Along each upper side of a machine housing runs a member that ties three 40 mm square posts together and carries the roof; the two sides need 120 a year. From its rear end, the posts stand under it at 51, 336 and 1,136 mm and a thin upright at 736 mm, a 25 mm square cross tube meets its inner side at 51 mm, 2 mm below the top, the roof's skirt is fixed to its outer side by M8 screws at 136, 586 and 1,036 mm, 20 mm below the top, and a rear vent sheet is held on top by an M6 screw at 11 mm. Roof, fans and upper cover weigh about 50 kg, which at 2.5 g on rough ground is 600 N a side, and all screws must be removable from outside.

The posts are 40 mm square, so a 40 x 40 x 4 tube of S355 lies flush on them and welds all round. It is sawn to 1,156 mm, drilled, and powder coated with the frame.

Its longest span is 800 mm between post centres. 600 N in the middle makes 120 N m, and the section's 5,500 mm³ takes that at about 22 MPa, so strength isn't what sets the size.

Nobody can hold a nut inside a closed tube. The holes are therefore for rivet nuts: 11 mm for M8 and 9 mm for M6. The three side holes go through both walls, so the same rail serves left and right, and the nuts are set in whichever wall faces out. They lie at mid-height, where bending stress is lowest. The M6 hole pierces the top wall only.

CAD program (CadQuery, mm):

```python
"""Eaves rail. y = 0 is the rear of the housing, 14 mm behind the rail's rear end; z = 0 is the rail's mid-height, 20 mm below its top."""

import cadquery as cq

RIVET_NUT = {6: 9, 8: 11}  # holes for rivet nuts
RAIL_REAR = 14
POST, POST_WALL = 40, 4
FRONT_Y = 1170  # length of the housing
HOOD_SCREW_Y = (150, 600, 1050)
APRON_SCREW_Y = 25


def rounded_bar(w, h, radius, start, end):
    """Extrudes a rounded (x, z) rectangle along y."""
    return (
        cq.Workplane("XZ", origin=(0, start, 0))
        .rect(w, h)
        .extrude(start - end)
        .edges("|Y")
        .fillet(radius)
    )


rail = rounded_bar(POST, POST, 2 * POST_WALL, RAIL_REAR, FRONT_Y).cut(
    rounded_bar(POST - 2 * POST_WALL, POST - 2 * POST_WALL, POST_WALL, RAIL_REAR, FRONT_Y)
)

hood_holes = (
    cq.Workplane("YZ", origin=(-POST / 2, 0, 0))
    .pushPoints([(y, 0) for y in HOOD_SCREW_Y])
    .circle(RIVET_NUT[8] / 2)
    .extrude(POST)
)
apron_hole = (
    cq.Workplane("XY", origin=(0, APRON_SCREW_Y, POST / 2))
    .circle(RIVET_NUT[6] / 2)
    .extrude(-POST_WALL)
)

result = rail.cut(hood_holes).cut(apron_hole)
```
